We need a housing that holds the upper guide bush of a suspension strut and gives the spring its foot. It fits into an aluminium block that slides on a 20 mm rod.

Datum is the block's shoulder. The block is 50 mm thick there, with a 32 mm bore in its middle and four M5 threads on a 43 mm circle, at 45 degrees to its sides. A wall rises 27 mm from the rod's axis. The lower bush is in the block, its middle 89.5 mm below the datum. Yours is a bronze bush, 20 x 23 x 15, with a 20 x 26 x 4 wiper over it. The spring is 50 mm outside and 30 inside, 51 mm long as fitted, and its upper seat is 59 mm above the datum. At full droop the housing's lower end lands on a rubber ring 52 mm below the datum.

Worst loads: 2400 N from the spring, and 2500 N sideways on the upper bush, most of it from 145 N m of tipping shared between the two bushes. The place is dusty and damp. 800 a year.

The tipping moment rewards distance between the bushes, so this one sits high: partly inside the spring, under the wiper. A taller collar could lift it further, but the pressure worked out here does not call for it. The middles are then 93 mm apart, and tipping gives the bush 145 / 0.093 = 1560 N. The full 2500 N presses it with 2500 / (20 x 15) = 8.3 MPa, which lined bronze bears.

The collar that houses the wiper and the bush's top stands 7 mm above the flange. At 29.5 mm outside it also centres the spring. The flange is 8 mm thick, which puts the spring's foot at its height. Corners that reach 54 mm hold the screws, but a full 54 mm disc would overhang the 50 mm block, so the flange is milled to 42 mm square. The M5 heads sink 5.4 mm, clear of the spring.

Below the flange a 31.97 mm body fills the bore and ends 52 mm down as the droop stop. Its inside is opened to 21 mm, so only the bush and the wiper touch the rod. It is turned from 6061 bar and milled.

CAD program (CadQuery, mm):

```python
"""Bush housing."""

import cadquery as cq

RUN = 0.03
EDGE, LEAD = 0.3, 0.5
CLEAR = {2.5: 2.7, 3: 3.4, 4: 4.5, 5: 5.5, 6: 6.6, 8: 9, 10: 11}
TYRE_D = 180
AXLE_Z = TYRE_D / 2
BLOCK_H = 144
SHOULDER_DROP = 12
SHOULDER_Z = AXLE_Z + BLOCK_H / 2 - SHOULDER_DROP
ROD_WAY = 21
BUSH_SQUARE, BUSH_ROUND, BUSH_FLANGE = 42, 54, 8
BUSH_D = 32
BUSH_L = 60
BUSH_CIRCLE = 43
BUSH_SINK = (9, 5.4)
BUSH_PILOT = 7
LINER_D = 23
LINER_L = 15
WIPER = (20, 26, 4)
SPRING_BORE = 30
SPRING_Z = SHOULDER_Z + BUSH_FLANGE
BUSH_Z = SPRING_Z - BUSH_L
UPPER_WIPER_Z = SPRING_Z + BUSH_PILOT - WIPER[2]
UPPER_LINER_Z = UPPER_WIPER_Z - LINER_L


def section(corners, origin=0):
    """A closed half section as (radius, z) points, z from origin, with its chamfers cut."""
    plain = [cq.Vector(c[0] / 2, c[1] - origin) for c in corners]
    points = []
    for k, corner in enumerate(corners):
        ways = (plain[k - 1], plain[(k + 1) % len(plain)])
        points += [plain[k] + (w - plain[k]).normalized() * corner[2] for w in ways] if len(corner) > 2 else [plain[k]]
    return [(round(p.x, 4), round(p.y, 4)) for p in points]


BUSH_SECTION = section([
    (ROD_WAY, BUSH_Z), (BUSH_D - RUN, BUSH_Z, LEAD), (BUSH_D - RUN, SHOULDER_Z), (BUSH_ROUND, SHOULDER_Z, EDGE), (BUSH_ROUND, SPRING_Z, EDGE),
    (SPRING_BORE - 0.5, SPRING_Z), (SPRING_BORE - 0.5, SPRING_Z + BUSH_PILOT, LEAD), (WIPER[1], SPRING_Z + BUSH_PILOT, EDGE), (WIPER[1], UPPER_WIPER_Z),
    (LINER_D, UPPER_WIPER_Z, LEAD), (LINER_D, UPPER_LINER_Z), (ROD_WAY, UPPER_LINER_Z)], SHOULDER_Z)

housing = (
    cq.Workplane("XZ")
    .polyline(BUSH_SECTION)
    .close()
    .revolve(360, (0, 0, 0), (0, 1, 0))
    .intersect(cq.Workplane("XY").box(BUSH_SQUARE, BUSH_SQUARE, 2 * BUSH_L))
    .copyWorkplane(cq.Workplane("XY", origin=(0, 0, BUSH_FLANGE)))
    .polarArray(BUSH_CIRCLE / 2, 45, 360, 4)
    .cboreHole(CLEAR[5], *BUSH_SINK, depth=BUSH_FLANGE)
)

result = housing
```
